- Core of a scrubbing roller on a pool cleaner. It turns a soft rubber-like sleeve that bears the fins.
- Sleeve: 284 mm long, 64 mm across its body without the fins. It is slit lengthwise, stretched round the core, shut by dovetails along the slit and gripped only by its own tension. Its body needs at least 1.5 mm of thickness everywhere. Its bore can be moulded to suit the core.
- Ends: a moulded plug enters each end, and the two flanges stand 284.2 mm apart. The plugs can be shaped to suit, and they let water in and out of the core.
- One plug drives, with 0.5 N m as a rule. If the roller jams, it is 2.5 N m at the front roller and up to 5.8 N m at the rear one, which the track drives.
- Side load: up to 200 N at mid-length when the robot is set down on the roller.
- Chlorinated water inside and out.
- Two per robot, so 40,000 a year.

A round tube would rely on friction, and a wet sleeve would slip on it. I give the tube eight flat sides, which turn the sleeve and are turned by the plug without keys, pins or glue.

The shape is the same along its length, so it is extruded and sawn. The two rollers need over 11 km of it a year, which pays for a die. PVC extrudes to a steady size, is cheap and stands chlorine.

It measures 56 mm across flats and 60.6 mm across corners. Inside the sleeve's 64 mm that leaves 1.7 mm of rubber at the corners and 4 mm on the flats. Fewer sides would have sharper corners and thin the sleeve there.

The wall is 3.6 mm. With 200 N in the middle of the span, the bending moment of 14.2 N m gives about 2 MPa. The 5.8 N m of a jammed rear roller gives about 0.4 MPa of shear. The ends are cut square at 284.2 mm, so both plug flanges bear on them, and there are no holes to drill.

The part in FreeCAD (millimetres):

```python
"""Roller tube."""

import math

import FreeCAD as App
import Part
from FreeCAD import Vector

ROLLER_L = 284
TUBE_AF = 56
TUBE_WALL = 3.6
PLUG_X = ROLLER_L / 2 + 0.1


def polar(r, angle):
    return r * math.cos(math.radians(angle)), r * math.sin(math.radians(angle))


def sided(flats, sides):
    return [polar(flats / 2 / math.cos(math.pi / sides), (k + 0.5) * 360 / sides) for k in range(sides)]


def prism(flats, sides):
    points = [Vector(x, y, -PLUG_X) for x, y in sided(flats, sides)]
    face = Part.Face(Part.makePolygon(points + points[:1]))
    return face.extrude(Vector(0, 0, 2 * PLUG_X))


result = prism(TUBE_AF, 8).cut(prism(TUBE_AF - 2 * TUBE_WALL, 8))
Part.show(result)
```
